Design the cup that holds the right thigh in an above-knee prosthetic leg. Datum: centre of its outer bottom face, z up.

- Thigh, from a scan: about 133 × 125 mm at z 200. The rim is at z 251 on the inner side and z 322 on the outer.
- End pad inside: 81.6 mm round. Under it lies a glued ring plate, 66 mm outside, 24 inside, 10 thick, tapped for four M6 on a 36 mm square.
- Below, a 5 mm adapter plate, held by 20 mm countersunk screws that need 7 mm of thread in the ring.
- Suction valve: body 19.8 mm across and 5.9 long, with a 23 × 1.2 mm flange flush inside; its grip lugs stand 2.4 mm further out. Axis at z 45, 27° from straight ahead toward the inner side.

It carries 1000 N standing and 118 N m at push-off. It is worn on bare skin and washed daily. We need 200 a year, no two alike.

No two sockets are alike, so a mould or a plaster form would serve once. I print it in PA12 powder straight from the scan, then smooth it and seal it with a skin-safe lacquer.

The floor under the ring plate is 8 mm: 20 mm of screw, less 5 for the adapter and 8 here, leaves the 7 mm of thread. The ring sits in a recess with 0.3 mm of room all round for glue, about a central post.

The wall is at least 8 mm thick near the bottom, where the push-off moment enters and where the 5.9 mm valve body must sit sunk. It thins to 5 mm from 130 mm up. At the top it flares and swells into a rounded brim 10 mm thick, so that no edge cuts into the groin. The inside changes smoothly from the pad's circle to the thigh's shape. A shallow recess seats the valve's flange flush with the skin side.

The part in CadQuery (millimetres):

```python
"""Socket."""

import math
import cadquery as cq


def sin(degrees):
    return math.sin(math.radians(degrees))


def cos(degrees):
    return math.cos(math.radians(degrees))


def tan(degrees):
    return math.tan(math.radians(degrees))


BOLT_SQUARE = 36
BOLTS = [(x * BOLT_SQUARE / 2, y * BOLT_SQUARE / 2) for x in (1, -1) for y in (1, -1)]
SOCKET_TURN = 40
SOCKET_ROWS = [
    (0, -49, 49, -49, 49), (42, -52, 49, -51, 51), (82, -56, 50, -54, 54), (122, -62, 54, -58, 58), (162, -68, 61, -63, 63),
    (202, -73, 70, -68, 67), (232, -80, 76, -71, 70), (262, -91, 80, -75, 74), (292, -96, 82, -79, 77), (330, -97, 84, -82, 80),
]
SOCKET_RIM = [
    (0, 257, 17), (15, 254, 15), (30, 252, 12), (45, 251, 10), (60, 252, 10), (75, 256, 11), (90, 261, 11), (105, 267, 9),
    (120, 275, 7), (135, 286, 5), (150, 299, 3), (165, 309, 2), (180, 315, 2), (195, 319, 2), (210, 322, 2), (225, 321, 2),
    (240, 313, 2), (255, 299, 3), (270, 287, 3), (285, 280, 3), (300, 277, 3), (315, 275, 4), (330, 272, 8), (345, 264, 13),
]
FLARE_H, BRIM_H, BRIM_T, BRIM_CREASE, BOTTOM_R = 42, 12, 10, 0.8, 2
SEAM_WAY, RIDGE_H, RIDGE_SPREAD, RIDGE_TOP = 270, 2, 30, 80  # a ridge runs up from the bottom, and fades
SOCKET_WALL = [(18, 8.5), (45, 8), (80, 5.5), (130, 5), (330, 5)]  # height, wall
CUP_D, CUP_TOP, CUP_BLEND = 81.6, 33, 90  # the inside ends round, for the pad and the valve
FLOOR_T = 8
ANCHOR_D = 66
ANCHOR_T = 10
ANCHOR_BORE = 24
PORT_D, PORT_Z, PORT_WAY = 20, 45, SOCKET_TURN - 13
VALVE_FLANGE_D = 23
VALVE_FLANGE_T = 1.2
VALVE_BLEND = 35


def eased(rows, at):
    """The row at that first number, on curves that pass through the given rows and never overshoot them."""
    rates = [[(v - u) / (b[0] - a[0]) for u, v in zip(a, b)] for a, b in zip(rows, rows[1:])]
    slopes = [rates[0], *([2 * p * q / (p + q) if p * q > 0 else 0 for p, q in zip(a, b)] for a, b in zip(rates, rates[1:])), rates[-1]]
    k = min(max(sum(r[0] <= at for r in rows) - 1, 0), len(rows) - 2)
    h = rows[k + 1][0] - rows[k][0]
    t = (at - rows[k][0]) / h
    return [(1 + 2 * t) * (1 - t) ** 2 * a + t * (1 - t) ** 2 * h * p + t * t * (3 - 2 * t) * b + t * t * (t - 1) * h * q for a, b, p, q in zip(rows[k], rows[k + 1], slopes[k], slopes[k + 1])]


def socket_section(way):
    """Points up the outer wall, over the rolled brim and down the inner wall, so many degrees from u, which lies SOCKET_TURN from straight ahead toward the inner side."""
    rim, flare = eased([(w + turn, *rest) for turn in (-360, 0, 360) for w, *rest in SOCKET_RIM], way % 360)[1:]
    top, floor, steps = rim - BRIM_H, FLOOR_T + ANCHOR_T, 24

    def near(z):
        return min(max(1 - (top - z) / FLARE_H, 0), 1)

    def wall(z):
        return eased(SOCKET_WALL, z)[1] + (BRIM_T - SOCKET_WALL[-1][1]) * sin(90 * near(z)) ** 2

    def place(z, inward):
        _, u0, u1, v0, v1 = eased(SOCKET_ROWS, z)
        out = flare * sin(90 * near(z) ** 1.8) - inward
        return cq.Vector((u0 + u1) / 2 + ((u1 - u0) / 2 + out) * cos(way), (v0 + v1) / 2 + ((v1 - v0) / 2 + out) * sin(way), z)

    def ridge(z):
        return RIDGE_H * max(1 - abs((way - SEAM_WAY + 180) % 360 - 180) / RIDGE_SPREAD, 0) ** 2 * cos(90 * min(z / RIDGE_TOP, 1)) ** 2

    def inside(z):
        share = sin(90 * min(max((z - CUP_TOP) / CUP_BLEND, 0), 1)) ** 2
        return place(z, wall(z)) * share + cq.Vector(CUP_D / 2 * cos(way), CUP_D / 2 * sin(way), z) * (1 - share)

    heights = [top * k / steps for k in range(steps - 1)] + [top * (1 - k / steps / 2) for k in (3, 2, 1)]
    outer = [place(z, BRIM_CREASE * (z == heights[-1]) - ridge(z)) for z in heights]
    brim = [place(top + BRIM_H * sin(a), BRIM_T * (1 - cos(a)) / 2) for a in range(0, 181, 18)]
    inner = [inside(floor + (top - floor) * z / top) for z in sorted([*heights, *(top * k / steps for k in (0.25, 0.5, 1.5))], reverse=True)]
    c, s = cos(SOCKET_TURN), sin(SOCKET_TURN)
    return [cq.Vector(p.x * c - p.y * s, p.x * s + p.y * c, p.z) for p in outer + brim + inner]


def socket_shell():
    """One smooth skin round the socket, closed by its bottom and its floor."""
    skin = cq.Face.makeSplineApprox([socket_section(SEAM_WAY + 5 * k) for k in range(73)], tol=0.05, minDeg=3)
    ends = [cq.Face.makeFromWires(cq.Wire.assembleEdges([edge])) for edge in skin.Edges() if edge.IsClosed()]
    return cq.Solid.makeSolid(cq.Shell.makeShell([skin, *ends])).fix()


socket = cq.Workplane(obj=socket_shell()).faces("<Z").edges().fillet(BOTTOM_R)

anchor = (
    cq.Workplane("XY", origin=(0, 0, FLOOR_T))
    .circle(ANCHOR_D / 2 + 0.3)
    .circle(ANCHOR_BORE / 2 - 0.3)
    .extrude(ANCHOR_T + 1)
)
bolts = cq.Workplane("XY").pushPoints(BOLTS).circle(6.6 / 2).extrude(FLOOR_T)

# the port runs out of the socket from the valve's inner face, which lies flush
flange, dish = VALVE_FLANGE_D / 2 + 0.1, 5
port = (
    cq.Workplane("XZ")
    .polyline([
        (0, -dish), (flange + dish / tan(VALVE_BLEND), -dish), (flange, 0), (flange, VALVE_FLANGE_T),
        (PORT_D / 2, VALVE_FLANGE_T), (PORT_D / 2, PORT_D), (0, PORT_D),
    ])
    .close()
    .revolve(360, (0, 0, 0), (0, 1, 0))
    .rotate((0, 0, 0), (0, 1, 0), 90)
    .translate((CUP_D / 2 + 0.3, 0, PORT_Z))
    .rotate((0, 0, 0), (0, 0, 1), PORT_WAY)
)

result = socket.cut(anchor).cut(bolts).cut(port)
```
